A small servo motor needs its shaft. The motor gives 3.4 N m, 10 N m at peak, at up to 5,500 rpm.

Positions are from the mounting face, positive toward the output:
- Output hub: bore 12 from 5 to 22, key 4 × 4 × 12; an M4 end screw draws the floor of the bore against the shaft's end. At its heaviest the hub is a bevel pinion, whose teeth push sideways with 1.1 kN at 10 N m, at 30.
- Lip seal for 15, from −4 to 3.
- Front bearing 6002 (15 × 32 × 9), from −15 to −6; it locates the shaft.
- Rotor: bore 18, from −81 to −21, pressed on.
- Rear bearing 6001 (12 × 28 × 8), from −95 to −87.
- Brake disc: bore 10, key 3 × 3 × 10, from −114.5 to −101, pressed on; 4.25 N m.
- Resolver rotor: bore 8, from −128.5 to −119.5, pressed on.

Everything must go on without passing over a tighter seat. 600 a year.

The order of fitting sets the steps. From the rear end the diameter only grows: 8, 10, 12, 16, 18, up to a 20 mm collar from −21 to −15. Rotor, rear bearing, brake disc and resolver go on from that end. The front bearing comes over the 12 mm nose onto its 15 mm seat, against the collar's other face. That seat runs on to 5 as the seal's track.

The shaft is turned from 42CrMo4, 150.5 long, and its seats are ground. The track is hardened against the lip. Press seats are 0.02 to 0.03 over size, bearing seats and nose 0.01.

The nose is the weak place, with a keyway 2.4 deep and an M4 thread in its end. Counted as 9.6 round with a 4 mm hole, it sees about 60 MPa of torsion at 10 N m. A bevel pinion bends it too. At the step at 5, 1.1 kN on 25 mm make 27.5 N m, or 160 MPa in the full 12 mm. Where the keyway begins, at 8, it would be 290 MPa if the hub took no share, and about 305 MPa together with the torsion. Quenched and tempered, this steel yields at 750 MPa or more, so a single peak leaves it straight. But the bending reverses with every turn, and a keyed shaft of this steel stands only about 200 MPa for good. At 3.4 N m it is at most 100 MPa; at 10 N m it can reach the 290, and peaks that keep coming back could crack the nose in time. With a bevel pinion the drive must therefore be limited to 6.5 N m, or 190 MPa. That is enough for the wrist axis behind the pinion: its 450 N m at peak, through 80.75:1, take 5.6 N m and the gears' friction. Between keyway floor and thread 1.6 mm remain.

CAD program (OpenSCAD, mm):

```openscad
// Small motor shaft.

$fn = 96;
eps = 0.01;

ring_fit = 0.01;  // k5, under a ball bearing's inner ring
drill_point = 140;

// Bearings: bore, outside, width
b6001 = [12, 28, 8];
b6002 = [15, 32, 9];

// The motor: z = 0 is the mounting face, the shaft looks to +z
pilot_h = 3;
front_shield = 12;
housing = 78;
rear_shield = 8;
stack = 60;
rotor_bore = 18;
shaft_d = 12;
shaft_l = 22;
interference = 0.01;  // under a pinion
key = [4, 4, 12];  // width, height, length
front_bearing = b6002;
rear_bearing = b6001;
brake_l = 20;
brake_key = [3, 3, 10];
resolver_l = 9;

// Ground seats under hubs with a ground bore: r5 to s5
rotor_seat_d = rotor_bore + 0.03;
brake_seat_d = 10.02;
resolver_seat_d = 8.02;

// Centre thread DIN 332 D
thread_m = 4;
thread_depth = 12;
pitch = 0.7;
core_d = 3.3;
drilled = thread_depth + 3 * pitch;

// Where the housing and the rear shield end
housing_end = -front_shield - housing;
rear_shield_end = housing_end - rear_shield;

stack_front = (-front_shield + housing_end) / 2 + stack / 2;

// The inner faces of the rear and the front bearing
rear = housing_end + pilot_h;
front = -front_shield - pilot_h;

brake_face = rear_shield_end - pilot_h / 2;
resolver_face = brake_face - brake_l;
end = resolver_face - resolver_l;
nose_d = shaft_d + interference;

function ring_split(bearing) = bearing[0] + 0.32 * (bearing[1] - bearing[0]);

// The lead-in of an edge that stands out by a difference in diameter
function lead_in(difference, lead) = min(lead, round(max(difference, 0) / 6 * 10) / 10);

// The corners of a stepped shaft from its runs [diameter, end]; each edge that stands out gets a lead-in
function steps(start, runs, lead = 0.5) = [
    for (k = [0 : len(runs) - 1])
        let (
            d = runs[k][0],
            z0 = k == 0 ? start : runs[k - 1][1],
            z1 = runs[k][1],
            first = k == 0 ? lead : lead_in(d - runs[k - 1][0], lead),
            last = k == len(runs) - 1 ? lead : lead_in(d - runs[k + 1][0], lead)
        )
        each concat(
            first > 0 ? [[d / 2 - first, z0]] : [],
            [[d / 2, z0 + first], [d / 2, z1 - last]],
            last > 0 ? [[d / 2 - last, z1]] : []
        )
];

// The pocket in which a parallel key lies, toward +x
module keyway(key, radius, z) {
    width = key[0];
    depth = 0.6 * key[1];
    length = key[2];
    translate([radius - depth, 0, z])
        rotate([0, 90, 0])
            linear_extrude(depth + eps)
                hull()
                    for (side = [-1, 1])
                        translate([side * (length - width) / 2, 0])
                            circle(d = width);
}

// A tapped hole down from z = 0, with its core hole and drill tip
module centre_thread() {
    tip = core_d / 2 / tan(drill_point / 2);
    rotate_extrude()
        polygon([
            [0, eps],
            [thread_m / 2, eps],
            [thread_m / 2, -thread_depth],
            [core_d / 2, -thread_depth],
            [core_d / 2, -drilled],
            [0, -drilled - tip]
        ]);
}

module motor_shaft() {
    corners = steps(end, [
        [resolver_seat_d, resolver_face],
        [brake_seat_d, rear - rear_bearing[2] - 1],
        [rear_bearing[0] + ring_fit, rear],
        [floor(ring_split(rear_bearing) - 1), rear + 2],
        [rotor_seat_d, stack_front],
        [rotor_bore + 2, front],
        [front_bearing[0] + ring_fit, pilot_h + 2],
        [nose_d, shaft_l]
    ]);
    rotate_extrude()
        polygon(concat([[0, end]], corners, [[0, shaft_l]]));
}

difference() {
    motor_shaft();
    keyway(key, nose_d / 2, shaft_l - key[2] / 2 - 2);
    keyway(brake_key, brake_seat_d / 2, brake_face - brake_key[2] / 2 - 3);
    translate([0, 0, shaft_l])
        centre_thread();
}
```
